Join a wheel to the bare shaft of a stepper motor in a small balancing robot, so that it can be pulled off for repairs. All distances run outward from the motor's face.

The shaft is 5 mm across and 24 mm long, with a flat over its last 18 mm that leaves 4.5 mm. A fixed wall ends at 3 mm. The wheel is a 3 mm plywood disc with its inner face at 17 mm, a 10.2 mm centre hole and four 2.4 mm holes on a 19 mm circle, for 2 mm screws that reach 4 mm past it. Its spoke windows start at radius 15.5. Torque reverses constantly, up to 0.23 N m, and the wheel carries 3.3 N at 18.5 mm. Ten a year, dry indoor use.

Reversing torque would work a set screw loose, so the shaft's flat must do the driving. I turn the hub from acetal rod and mill its bore to the shaft's D, 0.02 mm tight over the flat, with 1.3 mm radius reliefs for the cutter at the corners.

Contact runs over 13 mm. Less the set screw's hole, 230 N mm over 12.5 mm³ gives about 18 MPa on the loaded half of the flat, which acetal stands. An M3 set screw in the 13 mm boss only stops the wheel from sliding off.

The hub starts 4.5 mm from the motor, 1.5 mm clear of the wall. A countersink leads the shaft in and stops on the end of the shaft's flat, so the wheel finds its own place.

A 26 mm flange backs the disc inside its windows, and a 10 mm spigot, 2.5 mm long, centres it. Pilot holes of 1.6 mm are blind, 4.5 mm deep in the 5.5 mm flange, for thread-forming screws.

The part in CadQuery (millimetres):

```python
"""Hub, standing on its motor end: z = 0 lies 4.5 mm out from the motor's face."""

import math
import cadquery as cq

M3 = 3
HUB_AT = 4.5  # motor face to the hub
BOSS_D, BOSS_L = 13, 7
FLANGE_D, FLANGE_L = 26, 5.5
SPIGOT_D = 10
SPIGOT_L = 2.5
HUB_CHAMFER, HUB_DRILL = 0.4, 3.7
HUB_GRIP, HUB_RELIEF_R = 0.02, 1.3  # the bore is the shaft's D, this much tight over the flat, with reliefs for the cutter at its corners
HUB_SCREWS, HUB_PCD, HUB_SCREW_ANGLE = 4, 19, 45
HUB_PILOT_D = 1.6
HUB_PILOT_L = 4.5
SET_SCREW_AT = 5
HUB_FACE = BOSS_L + FLANGE_L
SHAFT_D, SHAFT_L, SHAFT_FLAT, SHAFT_FLAT_L = 5, 24, 4.5, 18
HUB_FLAT = SHAFT_FLAT - SHAFT_D / 2 - HUB_GRIP  # from the axis
HUB_RELIEF_AT = (HUB_FLAT - HUB_RELIEF_R, math.sqrt((SHAFT_D / 2) ** 2 - HUB_FLAT ** 2))
HUB_SINK = SHAFT_L - SHAFT_FLAT_L - HUB_AT  # a countersink leads the shaft in and stops on the end of its flat

end = HUB_FACE + SPIGOT_L
hub = (
    cq.Workplane("XZ")
    .polyline([
        (0, 0),
        (BOSS_D / 2 - HUB_CHAMFER, 0),
        (BOSS_D / 2, HUB_CHAMFER),
        (BOSS_D / 2, BOSS_L),
        (FLANGE_D / 2 - HUB_CHAMFER, BOSS_L),
        (FLANGE_D / 2, BOSS_L + HUB_CHAMFER),
        (FLANGE_D / 2, HUB_FACE - HUB_CHAMFER),
        (FLANGE_D / 2 - HUB_CHAMFER, HUB_FACE),
        (SPIGOT_D / 2, HUB_FACE),
        (SPIGOT_D / 2, end - HUB_CHAMFER),
        (SPIGOT_D / 2 - HUB_CHAMFER, end),
        (0, end),
    ])
    .close()
    .revolve(360, (0, 0, 0), (0, 1, 0))
)

# for the NEMA 17 motor's D shaft; the flat carries the torque
corner_y = HUB_RELIEF_AT[1]
relief_angle = math.atan2(HUB_RELIEF_AT[1], HUB_RELIEF_AT[0])
relief_reach = math.hypot(*HUB_RELIEF_AT) + HUB_RELIEF_R
tip_x, tip_y = relief_reach * math.cos(relief_angle), relief_reach * math.sin(relief_angle)
back_angle = 2 * relief_angle - math.atan2(corner_y, HUB_FLAT)  # where the relief runs back into the round
back_x, back_y = SHAFT_D / 2 * math.cos(back_angle), SHAFT_D / 2 * math.sin(back_angle)
bore = (
    cq.Workplane("XY")
    .moveTo(HUB_FLAT, -corner_y)
    .lineTo(HUB_FLAT, corner_y)
    .threePointArc((tip_x, tip_y), (back_x, back_y))
    .threePointArc((-SHAFT_D / 2, 0), (back_x, -back_y))
    .threePointArc((tip_x, -tip_y), (HUB_FLAT, -corner_y))
    .close()
    .extrude(end)
)
hub = hub.cut(bore)

for mouth, sink in ((cq.Workplane("XY", origin=(0, 0, end)), HUB_CHAMFER), (cq.Workplane("YX"), HUB_SINK)):
    hub = hub.copyWorkplane(mouth).pushPoints([(0, 0)]).cskHole(HUB_DRILL, SHAFT_D + 2 * sink, 90, end)

hub = (
    hub.copyWorkplane(cq.Workplane("XY", origin=(0, 0, HUB_FACE)))
    .polarArray(HUB_PCD / 2, HUB_SCREW_ANGLE, 360, HUB_SCREWS)
    .hole(HUB_PILOT_D, HUB_PILOT_L)
)

set_screw = cq.Workplane("YZ").center(0, SET_SCREW_AT).circle(M3 / 2).extrude(BOSS_D)
result = hub.cut(set_screw)
```
